Under a robot's rear cover, electrical units stand beside the frame: fuse, contactor and fused block on the right; circuit board and speaker on the left. This part carries them, and the same part should fit both sides. Positions are distances behind the wheel axle and heights above the floor.

1. It lies on the outside of a steel rail whose top is at 168 and whose end is at 245. Two M5 threads in the rail, at 103 and 223, height 163, also hold a cable tray on top of it.
2. Units, each on two M4 screws 58 apart: block at 148, contactor at 224, speaker at 266, all at height 199; fuse upright at 290, height 195.
3. Board: four M3 screws, 100 x 52 apart, centred at 167, height 199.
4. The cover's inside is at 232.
5. A moving guard passes close to the rail's face up to 95, above height 171.
6. Two unfused battery leads cross at 284 and 296, their tops at 151.5.

600 a year.

The units weigh little more than half a kilogram, so a flat plate clamped between rail and tray is enough, with no screws of its own. I take 4 mm S235, because the units' M4 and M3 threads are cut straight into it and need that depth. It is laser-cut, tapped in a jig and zinc plated.

The plate runs from 95 to 305 and from height 152 to 230, 2 mm under the cover. It has the threads for both sides' units, and turned over it is its own opposite hand, so there is one part to stock.

Two corners are cut away. At the front the plate stays below 170 up to 110 mm, which leaves 5 mm beside the moving guard and 1 mm below it at its lowest. At the rear the lower edge steps up to 159 from 270 on. It then stands 7.5 mm above the battery's leads, where a chafed lead would short with no fuse before it.

CAD program (CadQuery, mm):

```python
"""Rear panel. Clamped between a rail and its rear tray; it has the threads for either side."""

import cadquery as cq

PANEL_X, PANEL_Z, PANEL_T, PANEL_NICK = (95, 305), (152, 230), 4, (110, 170)  # a panel on each rail, under the rear cover; its nick clears the guard
PANEL_STEP = 270, 159  # the panel's lower edge steps up over the battery's leads: x, z
BOARD_AT = (167, 199)
BOARD_HOLES = (100, 52)
SPEAKER_AT = (266, 199)
BLOCK_AT, CONTACTOR_AT, FUSE_AT, EAR_PITCH = (148, 199), (224, 199), (290, 195), 58  # on the right panel
TRAY_X = 163
TRAY_PITCH = 120
TRAY_SCREW_Z = 163
CLEAR = {3: 3.4, 4: 4.5, 5: 5.5, 6: 6.6, 8: 9, 10: 11}


def grid(dx, dy, x=0, y=0):
    return [(x + i * dx / 2, y + j * dy / 2) for i in (-1, 1) for j in (-1, 1)]


def ears(at, pitch=EAR_PITCH):
    return [(at[0] + s * pitch / 2, at[1]) for s in (-1, 1)]


def tray_holes(x):
    return ears((x, TRAY_SCREW_Z), TRAY_PITCH)


FUSE_HOLES = [(FUSE_AT[0], FUSE_AT[1] + s * EAR_PITCH / 2) for s in (-1, 1)]
PANEL_HOLES = {4: ears(BLOCK_AT) + ears(CONTACTOR_AT) + FUSE_HOLES + ears(SPEAKER_AT), 3: grid(*BOARD_HOLES, *BOARD_AT)}

(front, back), (low, high), (x, z), (step_x, step_z) = PANEL_X, PANEL_Z, PANEL_NICK, PANEL_STEP
panel = (
    cq.Workplane("XY")
    .polyline([(front, low), (step_x, low), (step_x, step_z), (back, step_z), (back, high), (x, high), (x, z), (front, z)])
    .close()
    .extrude(PANEL_T)
    .edges("|Z")
    .fillet(3)
    .faces(">Z")
    .workplane(origin=(0, 0, PANEL_T))
    .pushPoints(tray_holes(TRAY_X))
    .hole(CLEAR[5])
)
for m, points in PANEL_HOLES.items():
    panel = panel.faces(">Z").workplane(origin=(0, 0, PANEL_T)).pushPoints(points).hole(m)

result = panel
```
